Brackets join the deck of a small vehicle to its two upright end panels, from inside the closed hull. The deck must come off again for repairs.

Datum: the corner where the panel's inner face meets the deck's underside.

- Panel and deck are both 18 mm plywood and stand at 90°.
- A countersunk M4 × 25 screw comes through the panel 30 mm below the corner. Another comes through the deck 30 mm in from it. Both lie in one upright plane.
- The screws are driven from outside, with no loose nut to hold inside.
- Full-thickness panel is available for 50 mm below the deck and 20 mm to either side of the screws.
- If the 25 kg vehicle is lifted by its deck, four brackets share the load, about 60 N each.
- Dry interior; 4 a year.

With no loose nut allowed, the bracket itself has to hold the thread. Each screw stands 7 mm out of its board, so a 6 mm wall uses nearly all of it and gives more than eight turns of M4.

Extruded aluminium angle, 40 × 40 × 6 mm, comes with the right angle already made. I saw it into 20 mm lengths and tap one hole in each leg, 30 mm from the corner. That leaves 10 mm to the leg's end.

In a lift, the deck screw pulls 24 mm from the face of the upright leg. The bending stress is 60 × 24 / (20 × 6² / 6) = 12 MPa, low for this alloy. Metal threads also stand repeated removal of the deck better than wood screws in plywood would.

The part in build123d (millimetres):

```python
"""Deck bracket, drawn upside down: the origin is the corner of panel and deck, x runs inward under the deck and z runs down the panel."""

from build123d import *

BRACKET_LEG = 40
BRACKET_WALL = 6
BRACKET_WIDTH = 20
BRACKET_HOLE = 30
DOWN = (Align.CENTER, Align.CENTER, Align.MAX)


def drill(points, d, z=0, depth=None, sunk=None, way=(0, 0, 1)):
    """Holes from the face that looks along way. A point is (x, y) at height z, or (x, y, z)."""
    with Locations(*[Plane((*p, z)[:3], z_dir=way).location for p in map(tuple, points)]):
        if sunk:
            Cone(d / 2, sunk / 2, (sunk - d) / 2, align=DOWN, mode=Mode.SUBTRACT)
        if depth:
            Cylinder(d / 2, depth, align=DOWN, mode=Mode.SUBTRACT)
        else:
            Hole(d / 2)


leg, t = BRACKET_LEG, BRACKET_WALL
with BuildPart() as bracket:
    with BuildSketch(Plane.XZ):
        Polygon((0, 0), (leg, 0), (leg, t), (t, t), (t, leg), (0, leg), align=None)
    extrude(amount=BRACKET_WIDTH / 2, both=True)
    drill([(BRACKET_HOLE, 0)], 4)
    drill([(0, 0, BRACKET_HOLE)], 4, way=(1, 0, 0))

result = bracket.part
```
